- Carries surface magnets on a servo motor's shaft and closes their flux. Four in line fill 160 mm; 16,000 a year.
- Shaft: Ø33.96, with a key 6 mm wide that stands 2.5 mm out of it. One 70 mm key serves two cores.
- Magnets: eight round the core, inner face R24.03, each spanning 41°, bonded on. Their edges are 1.6 mm thick. They need locating while the glue cures.
- The magnets on the first two cores must stand 7.5° round from those on the last two, with the keyways in line.
- Peak torque 47.6 Nm over all four; 5,000 rpm.

One shape should serve all four places. The eight ribs that locate the magnets therefore stand 3.75° beside the keyway: turn a core end for end and they stand 3.75° to the other side, which makes the 7.5° step.

Ribs and keyway are the same along the whole length, so iron powder can be pressed straight to shape. After sintering only the 34 mm bore is ground. Each core is 40 mm long; one of 80 mm would be eleven times as long as its 7 mm wall is thick, too deep to press evenly.

The ribs are 1.5 mm wide and 0.8 mm high, half the magnets' edge, so they never stand proud. A quarter of the peak torque puts 11.9 Nm / 17 mm = 700 N on the key, or 9 MPa over 32 × 2.5 mm. Above the keyway's corners 4 mm of iron remains.

CAD program (FreeCAD, mm):

```python
"""Rotor core."""

import FreeCAD as App
import Part
from FreeCAD import Vector

LAMINATIONS = 320
LAMINATION_T = 0.5
STACK_L = LAMINATIONS * LAMINATION_T
CORE_KEY = (6, 6, 70, 3.5)
CORE_SEAT_D = 34
SLIP = 0.04
POLES, CORES, CORE_D, CORE_RIB, ROW_SKEW = 8, 4, 48, (1.5, 0.8), 7.5
CORE_L = STACK_L / CORES


def keyway_top(key, d):
    return d / 2 + key[1] - key[3] + 0.3


def keyed_bore(key, d):
    width = key[0] + SLIP
    bore = Part.makeCylinder(d / 2, CORE_L, Vector(0, 0, -CORE_L / 2))
    keyway = Part.makeBox(keyway_top(key, d), width, CORE_L, Vector(0, -width / 2, -CORE_L / 2))
    return bore.fuse(keyway).removeSplitter()


def core_outline():
    """The ribs stand half the skew beside the keyway, so that a core turned end for end carries the second row."""
    axis = Vector(0, 0, 1)
    body = Part.makeCylinder(CORE_D / 2, CORE_L, Vector(0, 0, -CORE_L / 2))
    rib = Part.makeBox(
        2 * CORE_RIB[1], CORE_RIB[0], CORE_L,
        Vector(CORE_D / 2 - CORE_RIB[1], -CORE_RIB[0] / 2, -CORE_L / 2),
    )
    rib = rib.makeFillet(0.3, [e for e in rib.Edges if abs(e.Length - CORE_L) < 1e-6])
    ribs = [rib.rotated(Vector(0, 0, 0), axis, i * 360 / POLES) for i in range(POLES)]
    outline = body.multiFuse(ribs).removeSplitter()
    return outline.rotated(Vector(0, 0, 0), axis, ROW_SKEW / 2)


core = core_outline().cut(keyed_bore(CORE_KEY, CORE_SEAT_D)).removeSplitter()

result = core
Part.show(result)
```
